Two 6003 ball bearings (17 x 35 x 10 mm) carry each wheel axle of an inspection robot, with their outer rings against a 10 mm wide shoulder of 31 mm bore. This part goes between the inner rings on the 17.01 mm axle seat, so that the force that presses the axle in, up to 2.5 kN, passes from ring to ring and not through the balls. The inner rings' faces reach out to about 22.8 mm diameter. It turns with the axle in the closed space between the two sealed bearings, and 240 a year are needed.

The length does the work here. If the sleeve is shorter than the housing's shoulder, pressing loads the balls; if it is longer, the bearings are forced apart. So it is turned and parted off the bar, then faced to the shoulder's measured width, 10 mm nominal.

The outside is 22 mm. That stays on the inner rings' faces and well clear of the 31 mm bore. The bore is 17.2 mm, so the sleeve slides over the ground seat and needs no fit of its own. Chamfers of 0.5 mm at both ends of the bore help it on to the axle.

The end face left outside the chamfer runs from 18.2 to 22 mm, about 120 mm². Under 2.5 kN that is 21 MPa, so free-cutting steel is strong enough and machines quickly. A film of oil protects it from rust.

The part in OpenSCAD (millimetres):

```openscad
// Axle spacer.

$fn = 96;

LEAD_IN = 0.5;
BEARING_W = 10;  // 6003, ISO 15
AXLE_D = 17;
COLLAR_D = 22;
OUTER_BEARING = -38;
INNER_BEARING = -58;

SPACER_W = OUTER_BEARING - INNER_BEARING - BEARING_W;
BORE_R = AXLE_D / 2 + 0.1;
AXLE_SPACER_PROFILE = [
    [BORE_R + LEAD_IN, 0],
    [COLLAR_D / 2, 0],
    [COLLAR_D / 2, SPACER_W],
    [BORE_R + LEAD_IN, SPACER_W],
    [BORE_R, SPACER_W - LEAD_IN],
    [BORE_R, LEAD_IN]
];

// Revolves [radius, z] points about z.
module turn(points) {
    rotate_extrude() polygon(points);
}

turn(AXLE_SPACER_PROFILE);
```
